Please take on the left finger of a parallel gripper that lifts 50 g at the end of a light robot arm. One per gripper, 100 a year, used indoors.

Origin at the guide pin, x forward, y outward, z from the palm's front.
- Guide pin: 5 mm sleeve. Link bosses, 8 across, run on the finger at z = 1 and z = -6, and reach 4.6 beyond it.
- Crank pin: 4 mm sleeve at (-20, 8.5). The crank runs on z = 1; a nut lies on z = -6.
- The finger moves without turning. Its guide pin is 8.0 from the gripper's centre line when shut and 35.9 when open.
- A soft pad 3 thick goes on the gripping face. Shut, the pads must press together even after 1.5 of play in the whole mechanism.
- The tip should be 40 ahead of the guide pin.

It grips round and flat objects up to 45 wide, with up to 6 N at 36 ahead of the pin.

The pins ask for a flat shank 7 thick, and the grip for a deeper jaw. The finger has both: from 4.4 ahead of the guide pin, clear of the 4 mm radius of the link's boss, a ramp rises to a jaw 14.4 deep. The back stays flat, so it prints on it without support.

The gripping face ends at y = -6.5. With the pad that is -9.5, or 1.5 past the centre line when shut. Two fingers overlap by 2.9, of which play takes 1.5; the rest squeezes the pads. Open, they stand 53 apart.

Behind the tip the face has a shallow hollow, which seats round objects, while the straight last part holds flat ones. The jaw tapers to 4.5 at the tip for small things.

It is PLA with light infill, since weight here loads every joint of the arm. The holes are reamed to 5.03 and 4.03, so that the finger swings freely but does not rattle.

The part in build123d (millimetres):

```python
"""Left finger. From its guide pin along x, with +y outward; z as on the palm."""

from math import cos, radians, sin
from build123d import *

FIT = 0.3  # lead-in at both ends of each pin's hole
M4_SLEEVE = 5
M3_SLEEVE = 4
PIVOT_PLAY = 0.03
M4_RUN, M3_RUN = M4_SLEEVE + PIVOT_PLAY, M3_SLEEVE + PIVOT_PLAY  # reamed
PALM_T = 5
MODULE = 1.125
TEETH = 24
GEAR_Y = MODULE * TEETH / 2
GUIDE_X = 20
GUIDE_Y = 5
LINK_L = 31
EYE_D = 9
SHANK_T, JAW_T, RAMP_X = 7, 14.4, (5.5, 10.5)
FINGER_Z = -(PALM_T + SHANK_T) / 2
JAW_FACE, JAW_BENDS = [(5, -5), (18, -2.5), (32, -6.5), (40, -6.5)], (22, 12)  # gripping face, and its two radii
JAW_BACK = [(-6, 8), (5, 6.8), (17, 7), (30, 4.4), (40, -2)]


def polar(radius, angle):
    return Vector(radius * cos(radians(angle)), radius * sin(radians(angle)))


def pivot_hole(d, low, high):
    """A pivot's hole along z with a lead-in at both ends."""
    with BuildPart() as hole:
        with BuildSketch(Plane.XZ):
            Polygon((0, low), (d / 2 + FIT, low), (d / 2, low + FIT), (d / 2, high - FIT), (d / 2 + FIT, high), (0, high), align=None)
        revolve(axis=Axis.Z)
    return hole.part


FINGER_FRONT = FINGER_Z + SHANK_T
CRANK_PIN = (-GUIDE_X, GEAR_Y - GUIDE_Y)  # on the finger, from its guide pin


def jaw_face():
    with BuildLine() as face:
        FilletPolyline(*JAW_FACE, radius=JAW_BENDS)
    return face.line


heel = Vector(CRANK_PIN)
with BuildPart() as finger:
    with BuildSketch(Plane.XY.offset(FINGER_Z)):
        with BuildLine():
            outer, inner = heel + polar(EYE_D / 2, 75), heel + polar(EYE_D / 2, 245)
            ThreePointArc(outer, heel + polar(EYE_D / 2, 160), inner)
            Spline(outer, *JAW_BACK, tangents=(polar(1, -15), polar(1, -42)))
            Line(JAW_BACK[-1], JAW_FACE[-1])
            add(jaw_face())
            Spline(inner, (-3, -4), JAW_FACE[0], tangents=(polar(1, -25), Vector(JAW_FACE[1]) - Vector(JAW_FACE[0])))
        make_face()
    extrude(amount=JAW_T)
    # The shank is thinner than the jaw, and rises to it by a ramp
    with BuildSketch(Plane.XZ) as relief:
        top = FINGER_Z + JAW_T
        Polygon((-LINK_L, FINGER_FRONT), (RAMP_X[0], FINGER_FRONT), (RAMP_X[1], top), (RAMP_X[1], top + 1), (-LINK_L, top + 1), align=None)
        fillet(relief.vertices().sort_by_distance((RAMP_X[0], FINGER_FRONT))[0], 2)
    extrude(amount=LINK_L, both=True, mode=Mode.SUBTRACT)
    add(pivot_hole(M4_RUN, FINGER_Z, FINGER_FRONT), mode=Mode.SUBTRACT)
    with Locations(CRANK_PIN):
        add(pivot_hole(M3_RUN, FINGER_Z, FINGER_FRONT), mode=Mode.SUBTRACT)

result = finger.part
```
